- Holds one end of a fixed suspension axle under the sheet-metal tray of a small field robot. A second block holds the far end.
- Datum: the axle's axis, where it crosses the plane of the tray's side.
- Axle: 19.95 mm diameter, running inboard from the datum and on outboard. It must neither turn nor slide.
- Tray: flat underside 16.3 mm above the axis, 3 mm thick, open to tools from above.
- Swing arm: the 30 mm flange of its plastic bush turns against the block at the datum plane, with 0.2 mm of play.
- A channel under the tray stands 25 mm from the axis, on one side.
- Load: 250 N downwards standing, 750 N over bumps. In a skid turn the arm also bends the axle with up to 75 N m; the far block helps to resist it.
- Outdoors, wet and muddy. 20 a year.

The block hangs from the tray, so bumps pull on its fixings. I mill it from 6061 and anodise it black against the wet. Two M6 threads, 15 mm deep, take screws from above. They stand 17 mm either side of the axis, which leaves 4 mm of metal to the 20 mm bore and 4 mm to the ends. That makes the block 48 mm long, 24 each way, and it clears the channel.

It is 32 mm high, so its outer face backs the whole 30 mm bush flange. The bore is 35 mm long; 750 N over 20 x 35 mm is 1.1 MPa. Even if this block took the whole 75 N m, the bore's ends would see only 6 x 75,000 / (20 x 35²) = 18 MPa. An M6 set screw from below locks the axle. Its hole is made before the bore is reamed, so no burr is left inside.

The part in CadQuery (millimetres):

```python
"""Axle block. The origin is the middle of its top, which lies under the tray; x points outboard, and the brief's datum is at x = 17.5, z = -16.3."""

import math
import cadquery as cq

SIDES = (1, -1)
PITCH = {3: 0.5, 4: 0.7, 5: 0.8, 6: 1.0, 8: 1.25}  # ISO coarse threads
TYRE_D = 235
AXLE_Z = TYRE_D / 2
ARM_LENGTH = 135
ARM_SLOPE = 20
PIVOT_Z = AXLE_Z + ARM_LENGTH * math.sin(math.radians(ARM_SLOPE))
PIVOT_D = 20
TRAY_Z = 180
BLOCK, BLOCK_SCREWS, BLOCK_THREAD = (35, 48, 32), 17, 15


def tapped(size, depth):
    """The room of a blind tapped hole under z = 0."""
    core, deep = size - PITCH[size], depth + 2.5 * PITCH[size]
    return (
        cq.Workplane("XZ")
        .polyline([
            (0, 0),
            (0, -deep - 0.3 * core),
            (core / 2, -deep),
            (core / 2, -depth),
            (size / 2, -depth),
            (size / 2, 0),
        ])
        .close()
        .revolve(360, (0, 0), (0, 1))
    )


block = (
    cq.Workplane("XY", origin=(0, 0, -BLOCK[2]))
    .box(*BLOCK, centered=(True, True, False))
    .faces(">X")
    .workplane(origin=(0, 0, PIVOT_Z - TRAY_Z))
    .cskHole(PIVOT_D, PIVOT_D + 1, 90)
)
for way in SIDES:
    block = block.cut(tapped(6, BLOCK_THREAD).translate((0, way * BLOCK_SCREWS, 0)))
block = block.faces("<Z").workplane(origin=(0, 0, 0)).hole(6, BLOCK[2] / 2)

result = block
```
